- Locks the sliding clasp of a hand orthosis. A knuckle press of 6 N or less frees it.
- Datum: its hinge pin, 2 mm × 8; y outward to the clasp, z up.
- Housing: ear 3 mm wide and 2.2 mm in radius round the pin; top face at z −2.2, 10.8 mm wide, starting at y −10.5, with a hollow 3 mm in radius round the pin on each side of the ear.
- Clasp: top also at z −2.2. Grooves 1 mm deep and 4.6 mm wide, every 2 mm; the biting face is at y 19.5, undercut 8°.
- Spring: 4.2 mm across, standing at y −7.1 from z −2.6 to 4.2; 10 N fitted, 4 N/mm.
- Clasp pull: 14 N.
- Fully out, the clasp leaves a bar with its top at z −3.9 below; closing again must need no press.
- Height limit: z 10. Make 100 a year.

Press on one end, lift at the other: a rocker does both with one pin. The raised block reaches to y −20, so the spring's 10 N at 7.1 mm asks 3.6 N there, and 5.0 N when pressed through 8 degrees. At the block's middle it takes 8 N, which misses the 6 N. The spring's designer is therefore asked to cut its free length by 1.25 mm, from 9.3 to 8.05 mm, with the same wire and number of coils. Its fitted length stays 6.8 mm, so the latch's pocket suits it unchanged. The spring then gives 5 N fitted and 9 N pressed, the block's middle takes 9 × 7.1 / 12 = 5.3 N, and the pawl is still held down with 5 × 7.1 / 19.5 = 1.8 N. All this holds for a slack clasp. Under its 14 N pull, friction of about 0.3 on the pawl's face adds 14 × 0.3 × 19.5 / 12 = 6.8 N at the block's middle and misses the 6 N again, so the wearer must be told to push the clasp in, with the hand's edge on a table, and to hold it there while pressing. The 8 degrees lift the pawl 19.5 × sin 8° = 2.7 mm, well out of a 1 mm groove.

The pawl's face is undercut by 8 degrees. The clasp's pull then points at the pin and cannot lift the pawl. A ramp on its outer side lets the returning clasp push it up.

The piece is sintered in PA12 on its side, so the layers follow the rocker's outline. It is 8 mm wide, with a 3.6 mm slot for the ear. Both cheeks are reamed to 1.98 mm for a light press on the pin and keep 1.7 mm of wall round it. The bore is sintered at 1.88 mm, since one of 1.98 mm would leave the reamer nothing to cut. A rib runs from hinge to pawl under the 3 mm tab and stiffens it against the spring. A pocket holds the spring's upper end.

The model, in FreeCAD:

```python
"""Latch. Rocker: pressing the raised block lifts the pawl under the flat tab.

The hinge pin lies along x, with its middle at (-8, 50.5, 29.5); y and z point as in the brief.
"""

import math
import FreeCAD as App
import Part
from FreeCAD import Vector

LEAD_IN = 0.3
DOWEL_SEAT = 1.98
SKIM = 0.1  # the pin's bore is drawn so much too small in diameter for the reamer, and its lead-in in radius for a countersink after it
LEVER_X = -8  # the latch's middle plane
SLIDE = 0.3
BLOCK_TOP = 27.3
COLLAR_START = 40
COLLAR_R = 0.9
LATCH_AT, LATCH_W, LATCH_LIFT = (50.5, 29.5), 8, 8
BUTTON, BUTTON_TOP, TAB_END, TAB_LOW, TAB_TOP = (30.5, 46), 35, 72.5, 29.9, 32.9
EAR_W, EAR_R, CHEEK_R = 3, 2.2, 2.7  # the latch's cheeks keep 1.7 of wall round the pin
PAWL_U = 70
PAWL_W = 4
TOOTH_DEPTH = 1
PAWL_RAMP = (2.3, 2)  # past the last tooth the pawl rests on the guide bar, and the closing clasp lifts it by this ramp
UNDERCUT = 8  # the teeth's load points at the latch's pin, so it can't lift the pawl
SPRING_U, SPRING_SEAT = 43.4, 0.4
SPRING_D = 4.2
SPRING_L = 6.8

X = Vector(1, 0, 0)
HOOK = TOOTH_DEPTH * math.tan(math.radians(UNDERCUT))
LATCH_PIN = Vector(LEVER_X, *LATCH_AT)


def rounded(points, x):
    """A closed outline at x through (y, z) or (y, z, corner radius)."""
    corners = []
    for i, p in enumerate(points):
        at = Vector(x, p[0], p[1])
        if len(p) == 2:
            corners.append((at, None, at))
            continue
        before, after = points[i - 1], points[(i + 1) % len(points)]
        back = (Vector(x, before[0], before[1]) - at).normalize()
        ahead = (Vector(x, after[0], after[1]) - at).normalize()
        half = back.getAngle(ahead) / 2
        reach = p[2] / math.tan(half)
        middle = at + (back + ahead).normalize() * (p[2] / math.sin(half) - p[2])
        corners.append((at + back * reach, middle, at + ahead * reach))
    edges = []
    for i, (start, middle, end) in enumerate(corners):
        if middle is not None:
            edges.append(Part.Arc(start, middle, end).toShape())
        edges.append(Part.LineSegment(end, corners[(i + 1) % len(corners)][0]).toShape())
    return Part.Face(Part.Wire(edges))


heel = Vector(0, COLLAR_START + COLLAR_R + 0.3 - LATCH_AT[0], BLOCK_TOP - LATCH_AT[1])
heel = App.Rotation(X, -LATCH_LIFT).multVec(heel) + LATCH_PIN
lever = rounded([(BUTTON[0], TAB_LOW, 0.8), (heel.y - 2, TAB_LOW), (heel.y, heel.z), (LATCH_AT[0] - 2, BLOCK_TOP + 0.5), (LATCH_AT[0] + 1.5, BLOCK_TOP + 0.3, 1),
                 (LATCH_AT[0] + 4.5, TAB_LOW, 2), (TAB_END, TAB_LOW, 1.2), (TAB_END, TAB_TOP, 1.2), (BUTTON[1] + 1, TAB_TOP, 0.6), (BUTTON[1] + 0.6, BUTTON_TOP, 0.8), (BUTTON[0], BUTTON_TOP, 0.8)],
                LEVER_X - LATCH_W / 2).extrude(X * LATCH_W)
cheeks = Part.makeCylinder(CHEEK_R, LATCH_W, LATCH_PIN - X * (LATCH_W / 2), X)
body = lever.fuse(cheeks).removeSplitter()
rims = [e for e in body.Edges if abs(abs(e.CenterOfMass.x - LEVER_X) - LATCH_W / 2) < 1e-3]
body = body.makeFillet(0.5, rims)

# the pawl, on a rib that stiffens the tab against the spring
foot = BLOCK_TOP - TOOTH_DEPTH
pawl = rounded([(PAWL_U - HOOK, foot), (PAWL_U + 0.3, foot), (PAWL_U + PAWL_RAMP[0], foot + PAWL_RAMP[1]), (PAWL_U + PAWL_RAMP[0], TAB_LOW + 1.2),
                (LATCH_AT[0], TAB_LOW), (LATCH_AT[0], BLOCK_TOP + 0.4), (PAWL_U - 1, BLOCK_TOP + 1.2), (PAWL_U + HOOK / 2, BLOCK_TOP + TOOTH_DEPTH / 2)],
               LEVER_X - PAWL_W / 2).extrude(X * PAWL_W)
body = body.fuse(pawl).removeSplitter()

slot_w = EAR_W + 2 * SLIDE
body = body.cut(Part.makeCylinder(EAR_R + 0.3, slot_w, LATCH_PIN + X * (slot_w / 2), -X))
body = body.cut(Part.makeBox(slot_w, 2 * EAR_R + 1.2, 4, LATCH_PIN - Vector(slot_w / 2, EAR_R + 0.6, 4)))

# the pin's seat; its lead-in is finished with the reaming
bore_r = (DOWEL_SEAT - SKIM) / 2
sink_r = DOWEL_SEAT / 2 + LEAD_IN - SKIM
mouth = LATCH_PIN + X * (LATCH_W / 2)
body = body.cut(Part.makeCylinder(bore_r, LATCH_W, mouth, -X))
body = body.cut(Part.makeCone(sink_r, bore_r, sink_r - bore_r, mouth, -X))

body = body.cut(Part.makeCylinder(SPRING_D / 2 + 0.3, SPRING_L, Vector(LEVER_X, SPRING_U, BLOCK_TOP - SPRING_SEAT)))

result = body.removeSplitter()
Part.show(result)
```
